- Joins a cantilevered pipetting arm to its guides. Datum: x from the arm's middle, y to the rear, z up.
- Guides bolt on at plane y 606, x ±32: ball blocks at z 432 (M4, 26 x 26), bushings at z 534 (M8, 39 x 45). A belt clamp takes M4 at x ±8, z 485.
- At z 578 it passes a fixed slot, y 588 to 608. An 8 mm guard rod lies along x at y 598, z 570, and sags 1.4 mm.
- The arm's side plates, inner faces x ±63, come down from above. Their 6 mm pins reach in to x ±51 at (y 598, z 696) and (587, 588). M6 bolts at y 598, z 598, 638, 678, through 7 mm holes in the side plates, whose play allows the tilt.
- The arm must hold itself before bolting, and its tilt must be adjustable.
- An 8 x 3 magnet faces left at y 598, z 525.
- Load: 61 N m from the arm, and 30 N upward 0.6 m in front; least possible bending.
- 200 a year.

Bending decides this plate, and the slot limits its thickness: 16 mm leaves 2 mm at each face. Steel S235 is then three times as stiff as aluminium. Beside the upper window, where 46 mm of width is left, the 61 N m makes only 61,000 / 1,960 = 31 MPa.

It is laser-cut from 18 mm plate, milled on both faces to 16 mm, since rolled plate is not flat enough for the guides, and zinc plated. Edges and top groove are milled in one set-up, since they locate the arm. The edges are 125.9 mm apart, 0.1 mm less than the side plates, with a lead-in at the top.

The upper pins drop into a 6.02 mm groove, and the lower ones lean on the front face, so the arm hangs by itself. The groove has this width after plating, as 8 µm of zinc on each wall would take 0.016 mm of its 0.02 mm play. M5 threads at x ±57 take jack screws behind the lower pins, to set the tilt.

The tunnel is 10.5 mm wide and 0.4 mm lower than the rod's ends, which leaves 1.65 mm below for 1.4 mm of sag. Screw heads sink into the front face. Two windows are cut between the fixings.

CAD program (CadQuery, mm):

```python
"""X carriage. Here y counts from its front face, which lies at y 590 of the brief; x and z are the brief's. Of steel, as the whole arm bends it through the slot in the cover. The arm's side plates come down over its edges, and their pins into the groove in its top. The guard rod runs through its tunnel without touching."""

import cadquery as cq

SIDES = (-1, 1)
PITCH = {2.5: 0.45, 3: 0.5, 4: 0.7, 5: 0.8, 6: 1.0, 8: 1.25, 10: 1.5}
CLEAR = {2.5: 2.9, 3: 3.4, 4: 4.5, 5: 5.5, 6: 6.6, 8: 9}
CAP_HEAD = {2.5: 4.5, 3: 5.5, 4: 7, 5: 8.5, 6: 10, 8: 13}
GLUE_GAP = 0.05
DOWEL_PLAY = 0.02
FORK_PLAY, FORK_LEAD, REST_PIN = 0.1, (1, 2), (6, 20)  # a unit that is lowered between two plates has this play and this lead-in, and comes to rest on pins
COVER_Y = 588
HOOD_Y = 608
GUARD_AT = ((COVER_Y + HOOD_Y) / 2, 570)
GUARD_TUNNEL, TUNNEL_DROP = 10.5, 0.4  # the rod sags between the side frames, so its tunnel lies lower than its ends
X_RAIL_Z = 432
X_SHAFT_Z = 534
CARRIAGE_Y, CARRIAGE_HALF, CARRIAGE_Z, X_BLOCK_U = (590, 606), 63, (413, 700), 32
X_BLOCK_HOLES = 26
X_BUSH_HOLES = (39, 45)
CARRIAGE_EDGE = CARRIAGE_HALF - FORK_PLAY / 2
X_CLAMP_SCREWS = ((-8, 485), (8, 485))
X_SENSOR_AT = (598, 525)
X_BLOCK_SEAT = 4.5
X_BUSH_SEAT = 9
X_MAGNET = (8, 3)
ROOT_BOLT_Z = (598, 638, 678)
HOOK_PIN, HEEL_PIN = (sum(CARRIAGE_Y) / 2, CARRIAGE_Z[1] - 4), (CARRIAGE_Y[0] - REST_PIN[0] / 2, 588)  # the arm hangs in a groove on top of the carriage, and leans on its face
JACK_U = 57
JACK_THREAD = 5


def square(pitch, centre=(0, 0)):
    """The corners of a bolt pattern; the first two lie on a diagonal."""
    a, b = pitch if isinstance(pitch, tuple) else (pitch, pitch)
    return [(centre[0] + i * a / 2, centre[1] + j * b / 2) for i, j in ((1, 1), (-1, -1), (1, -1), (-1, 1))]


def tapped(face, points, size, depth):
    """Blind threads, with the tap drill two pitches deeper."""
    pitch = PITCH[size]
    thread = face.pushPoints(points).circle(size / 2).extrude(-depth)
    drill = face.pushPoints(points).circle(round(size - pitch, 2) / 2).extrude(-(depth + 2 * pitch))
    return thread.union(drill)


def window(a0, a1, b0, b1, r):
    return (
        cq.Workplane("XZ")
        .center((a0 + a1) / 2, (b0 + b1) / 2)
        .rect(a1 - a0, b1 - b0)
        .extrude(-t)
        .edges("|Y")
        .fillet(r)
    )


def x_block_screws():
    return [p for s in SIDES for p in square(X_BLOCK_HOLES, (s * X_BLOCK_U, X_RAIL_Z))]


def x_bush_screws():
    return [p for s in SIDES for p in square(X_BUSH_HOLES, (s * X_BLOCK_U, X_SHAFT_Z))]


def jack_screws():
    return [(s * JACK_U, HEEL_PIN[1]) for s in SIDES]


HOOK_GROOVE = (REST_PIN[0] + DOWEL_PLAY, HOOK_PIN[1] - REST_PIN[0] / 2)  # width, floor

t, (low, high), (inset, rise), (groove, floor) = CARRIAGE_Y[1] - CARRIAGE_Y[0], CARRIAGE_Z, FORK_LEAD, HOOK_GROOVE
right = [(CARRIAGE_EDGE, low), (CARRIAGE_EDGE, high - rise), (CARRIAGE_EDGE - inset, high)]

part = (
    cq.Workplane("XZ")
    .polyline([*right, *[(-u, z) for u, z in right[::-1]]])
    .close()
    .extrude(-t)
    .cut(window(-40, 40, 586, 672, 12))
    .cut(window(-45, 45, 456, 476, 8))
)

part = part.cut(
    cq.Workplane("XY")
    .box(2 * CARRIAGE_HALF, groove, high - floor, centered=(True, True, False))
    .translate((0, t / 2, floor))
)
part = part.cut(
    cq.Workplane("YZ", origin=(-CARRIAGE_HALF, GUARD_AT[0] - CARRIAGE_Y[0], GUARD_AT[1] - TUNNEL_DROP))
    .circle(GUARD_TUNNEL / 2)
    .extrude(2 * CARRIAGE_HALF)
)

for points, size, seat in ((x_block_screws() + list(X_CLAMP_SCREWS), 4, X_BLOCK_SEAT), (x_bush_screws(), 8, X_BUSH_SEAT)):
    part = part.pushPoints(points).cboreHole(CLEAR[size], CAP_HEAD[size] + 1, seat)
part = part.pushPoints(jack_screws()).hole(JACK_THREAD)

part = part.cut(
    cq.Workplane("YZ", origin=(-CARRIAGE_EDGE, X_SENSOR_AT[0] - CARRIAGE_Y[0], X_SENSOR_AT[1]))
    .circle(X_MAGNET[0] / 2 + GLUE_GAP)
    .extrude(X_MAGNET[1])
)
for s in SIDES:
    edge = cq.Workplane(cq.Plane(origin=(s * CARRIAGE_EDGE, t / 2, 0), xDir=(0, 0, 1), normal=(s, 0, 0)))
    part = part.cut(tapped(edge, [(z, 0) for z in ROOT_BOLT_Z], 6, 14))

result = part
```
